Design the visible top cover of a hand-sized toy quadcopter. It is also where the user presses the power button. Sizes in mm: x from the centreline, y rearward, z above the floor.

- It covers a top shell that runs from y -39 to y 12.6, with half widths of 13.8 at y -12.6, 8.7 at y -7 and 5.5 at y 11.6.
- The shell has two wells on the centreline, 3.0 in bore, with floors at y -29, z 18 and y 8, z 19.8. The floors are 0.9 thick and pass 1.2 x 4 tapping screws from below.
- The switch's plunger is at y -6.6, top at z 16.2. It needs 0.15 of travel and 1.5 N, and must not be held down at rest.
- Rotor blades sweep above z 24, up to 7 from the centreline at y ±30.
- The surface is glossy and coloured; 200,000 a year.

A separate button would need a guide and a spring, so I make it part of the cover. A 0.45 mm slot frees a round pad on a tongue 3.2 mm wide, rooted at y 1.6. A pin under the pad ends 0.25 mm above the plunger. It stands 8.2 mm from the root, so a bend of 2.8° gives 0.40 mm: the gap plus the switch's travel. The pad stands 0.2 mm proud, to be found by thumb. A solid pin, 1.9 mm thick at its root under a pad of 1.25 mm, would leave a sink mark in the pad's glossy face. So the pin is a cross of two blades within that outline. They are 0.6 mm thick at the root, just under half the pad's thickness, and their draft leaves 0.43 mm at the tip.

The cover is moulded in ABS, coloured through, and mostly 1.05 mm thick. It is domed across to a 37 mm radius and rises to z 24.3 on the centreline, falling away toward the rotors.

Two 2.9 mm bosses reach the wells' floors. Their pilots stop about 0.8 mm short of the outer face, so no screw shows. A shallow seam and step mark each front flank.

The model, in build123d:

```python
"""Canopy."""

import math
from functools import cache
from build123d import *

WALL = 0.9
DRAFT = 0.7
SIDES = (1, -1)
CUT = Mode.SUBTRACT
SCREW_L = 4
PILOT_D = 0.96
BOSS_D = 2.9
TIP_ROOM = 0.6
SILL_Z = 13.8
NOSE_SPLIT = 17.6
TAIL_DECK_Z = 20.4
OVER_ALL = 26
CANOPY_PLAN = [(0, -41, 25), (10.9, -37.1, 5), (13.85, -31, 11), (14.1, -12.2, 4), (9.1, -6.8, 1.5), (5.9, 12, 1.8), (0, 13, 22)]
DOME_SPINE = [(-43, 18.6), (-38, 20.7), (-32, 22.15), (-24, 23.2), (-14, 23.8), (-4, 24.15), (6, 24.3), (16, 24.2), (28, 24)]
DOME_R, DOME_HALF, CANOPY_T, CANOPY_EDGE_R = 37, 20, 1.05, 0.5
FLANK, FLANK_STEP, SEAM_W, SEAM_DEPTH = [(8.6, -40.5), (16, -41), (16, -14.5), (14.7, -14.5)], 0.06, 0.4, 0.14
BUTTON_Y, BUTTON_D, BUTTON_SLOT, BUTTON_RISE, TONGUE_HALF, TONGUE_ROOT = -4.4, 6.8, 0.45, 0.2, 1.6, 1.6
PUSH_Y, PUSH_D, PUSH_T, PUSH_GAP = -6.6, 1.9, 0.6, 0.25
CANOPY_SCREWS = [(-29, 18), (8, 19.8)]
BOARD_T, BOARD_Z = 0.8, 13.8
BOARD_TOP = BOARD_Z + BOARD_T
SWITCH_H = 1.2
PLUNGER_H = 0.4


def both(half):
    """A whole outline from its half at +x."""
    return [*half, *((-p[0], *p[1:]) for p in reversed(half) if p[0])]


def on_side(points, side):
    return [(side * p[0], *p[1:]) for p in points]


def tan(angle):
    return math.tan(math.radians(angle))


def outline(points, plane=Plane.XY, inset=0.0):
    """A face through the points, moved in by inset, with their corner radii."""
    ring = [Vector(p[0], p[1]) for p in points]
    hand = math.copysign(1, sum(a.cross(b).Z for a, b in zip(ring, ring[1:] + ring[:1])))
    corners = []
    for k, p in enumerate(points):
        come, go = (ring[k] - ring[k - 1]).normalized(), (ring[(k + 1) % len(ring)] - ring[k]).normalized()
        turn = math.atan2(come.cross(go).Z, come.dot(go))
        inward = Vector(0, 0, hand).cross(come + go).normalized()
        corner, convex = ring[k] + inward * (inset / math.cos(turn / 2)), math.copysign(1, turn * hand)
        r = max(p[2] - convex * inset, 0.15) if len(p) > 2 else 0
        run = r * math.tan(abs(turn) / 2)
        corners.append((corner - come * run, corner + inward * (convex * r * (1 / math.cos(turn / 2) - 1)), corner + go * run))
    edges = []
    for k, (start, middle, end) in enumerate(corners):
        edges.append(Edge.make_line(corners[k - 1][2], start))
        if (end - start).length > 1e-6:
            edges.append(Edge.make_three_point_arc(start, middle, end))
    return plane * Face(Wire(edges))


def drafted(points, z0, z1, mode=Mode.ADD, inset=0.0, draft=DRAFT, plane=Plane.XY):
    """Feature: the outline raised or sunk from z0 to z1, narrowing by its draft."""
    return loft([outline(points, plane.offset(z0), inset), outline(points, plane.offset(z1), inset + abs(z1 - z0) * tan(draft))], ruled=True, mode=mode)


def pin(at, d, z0, z1, mode=Mode.ADD, draft=DRAFT, plane=Plane.XY):
    """Feature: a round boss or hole of diameter d at z0, narrowing toward z1."""
    section = [(0, z0), (d / 2, z0), (d / 2 - abs(z1 - z0) * tan(draft), z1), (0, z1)]
    return turned(section, mode, plane.location * Pos(*at))


def turned(section, mode=Mode.ADD, place=Location()):
    """Feature: a section (radius, height) revolved about the z of its place."""
    return revolve(place * outline(section, Plane.XZ), Axis(place.position, Plane(place).z_dir), mode=mode)


@cache
def dome(drop=0.0, above=False):
    """All that lies under (or above) the canopy's surface, lowered by drop: one arc carried along the spine."""
    sag = DOME_R - math.sqrt(DOME_R**2 - DOME_HALF**2)
    far = 40 if above else 0
    sections = []
    for y, z in DOME_SPINE:
        left, right = (DOME_HALF, y, z - drop - sag), (-DOME_HALF, y, z - drop - sag)
        rest = Wire.make_polygon([right, (-DOME_HALF, y, z - drop - 20 + far), (DOME_HALF, y, z - drop - 20 + far), left], close=False)
        sections.append(Wire([Edge.make_three_point_arc(left, (0, y, z - drop), right), *rest.edges()]))
    return Solid.make_loft(sections)


def button_slot():
    """The slot that frees the button and its tongue."""
    with BuildSketch(Plane.XY.offset(TAIL_DECK_Z)) as slot:
        for extra, mode in ((BUTTON_SLOT, Mode.ADD), (0, CUT)):
            with Locations((0, BUTTON_Y)):
                Circle(BUTTON_D / 2 + extra, mode=mode)
                Rectangle(2 * (TONGUE_HALF + extra), TONGUE_ROOT - BUTTON_Y, align=(Align.CENTER, Align.MIN), mode=mode)
    return slot.sketch


under = dict(DOME_SPINE)[-4] - CANOPY_T + 0.35  # within the wall at the button
with BuildPart() as flanks:  # they lie a little lower, beyond a seam
    seam = [FLANK[0], *((x + SEAM_W, y) for x, y in (FLANK[0], FLANK[-1])), FLANK[-1]]
    for plan, depth in ((FLANK, FLANK_STEP), (seam, SEAM_DEPTH)):
        with BuildPart():
            for side in SIDES:
                drafted(on_side(plan, side), SILL_Z, OVER_ALL, draft=0)
            add(dome(depth), mode=CUT)
with BuildPart() as pad:
    pin((0, BUTTON_Y), BUTTON_D - 0.7, under, OVER_ALL)
    add(dome(-BUTTON_RISE), mode=Mode.INTERSECT)
with BuildPart() as canopy:
    drafted(both(CANOPY_PLAN), NOSE_SPLIT - 1, OVER_ALL, inset=-0.05, draft=1)
    add(dome(), mode=Mode.INTERSECT)
    fillet([e for e in canopy.edges() if min(v.Z for v in e.vertices()) > NOSE_SPLIT], CANOPY_EDGE_R)
    add(dome(CANOPY_T), mode=CUT)
    add(flanks.part, mode=CUT)
    add(pad.part)
    extrude(button_slot(), 5, mode=CUT)
    # Push pin, a cross whose thin blades spare the pad a sink mark, and screw bosses
    tip, half = BOARD_TOP + SWITCH_H + PLUNGER_H + PUSH_GAP, PUSH_T / 2
    with BuildPart():
        pin((0, PUSH_Y), PUSH_D, under, tip, draft=1.5)
        drafted(both([(half, PUSH_Y - PUSH_D), (half, PUSH_Y - half), (PUSH_D, PUSH_Y - half), (PUSH_D, PUSH_Y + half), (half, PUSH_Y + half), (half, PUSH_Y + PUSH_D)]), under, tip, Mode.INTERSECT)
    for y, z in CANOPY_SCREWS:
        pin((0, y), BOSS_D, z + 3.9, z)
        pin((0, y), PILOT_D, z, z - WALL + SCREW_L + TIP_ROOM, CUT, draft=0)

result = canopy.part
```
